- Moves 50 litres of pool water a minute upward against 9 kPa, in a handheld vacuum.
- Driven at 14,000 rpm, clockwise seen from above; the motor gives 14 mN m rated and 22 mN m at its peak, 20 W at the shaft.
- Datum: the shaft's shoulder, z 0; the shaft points down.
- Shaft: 3.175 mm across, with a flat 1.1 mm from its centre from z 0 down. An M3 nut clamps from below at z −10.
- Shroud: bore 25.2 mm at z 0, narrowing to 24.8 mm at z −17.
- Filtered water with chlorine or salt, up to spa heat.
- Number needed: 50,000 a year.

High flow at low pressure in a narrow bore suits a propeller. At 24 mm across it clears the shroud by about 0.5 mm. With a 9 mm hub the open ring is about 430 mm², so 0.83 l/s flows at 1.9 m/s. Halfway along the blade, at 8.2 mm radius, the speed is 12 m/s and the water meets the blade at about 9°. Blades set at 15° therefore work at some 6°. The flow is an estimate until it is tested.

There are three blades with an oval section, 7.5 mm long and 1.1 mm thick. Seen from above each is 7.2 mm wide, which takes 8.4 mm of the 9.4 mm pitch round the hub. That leaves gaps of 1 mm, so they do not overlap, and a plain two-part mould can follow the middle of each blade. Thin blades need stiffness, hence PP with 30% glass.

The hub is 10 mm long and fills the space from shoulder to nut. A flat in its bore takes the torque: at the peak, 22 / 1.14 = 19 N at the flat's edge.

CAD program (build123d, mm):

```python
"""Impeller. A propeller for some 50 litres a minute at 9 kPa; a flat in its bore drives it"""

import math
from build123d import *

DRAFT = 1
IMPELLER_D, IMPELLER_HUB, BLADES, BLADE_ANGLE, BLADE = 24, (9, 10), 3, 15, (7.5, 1.1)
SHAFT_D = 3.175
SHAFT_FLAT = 1.1


def lean_in(height, draft=DRAFT):
    return abs(height) * math.tan(math.radians(draft))


def turned(points, on=Plane.XY):
    """A profile of (radius, height) revolved about a plane's normal."""
    with BuildPart() as part:
        with BuildSketch(Plane(on.origin, on.x_dir, -on.y_dir)):
            Polygon(*points, align=None)
        revolve(axis=Axis(on.origin, on.z_dir))
    return part.part


def pin(d, start, end, draft=DRAFT, on=Plane.XY):
    """A boss or core pin that is d across at its start and narrows toward its end."""
    return turned([(0, start), (d / 2, start), (d / 2 - lean_in(end - start, draft), end), (0, end)], on)


BLADE_PLANES = [Plane(Rot(0, 0, k * 360 / BLADES) * Pos(0, 0, -IMPELLER_HUB[1] / 2) * Rot(BLADE_ANGLE, 0, 0)) for k in range(BLADES)]

d, length = IMPELLER_HUB
r = IMPELLER_D / 2
with BuildPart() as impeller:
    for on in BLADE_PLANES:
        with BuildSketch(Plane(on.origin, on.y_dir, on.x_dir)):
            Ellipse(BLADE[0] / 2, BLADE[1] / 2)
        extrude(amount=r + 1)
    add(pin(IMPELLER_D, 1, -length - 1, 0), mode=Mode.INTERSECT)
    add(turned([(0, 0), (d / 2 - 0.15, 0), (d / 2, -length / 2), (d / 2 - 0.15, -length), (0, -length)]))
    with BuildSketch():
        Circle(SHAFT_D / 2 + 0.03)
        with Locations((SHAFT_FLAT + 1.03, 0)):
            Rectangle(2, 4, mode=Mode.SUBTRACT)
    extrude(amount=-length, mode=Mode.SUBTRACT)

result = impeller.part
```
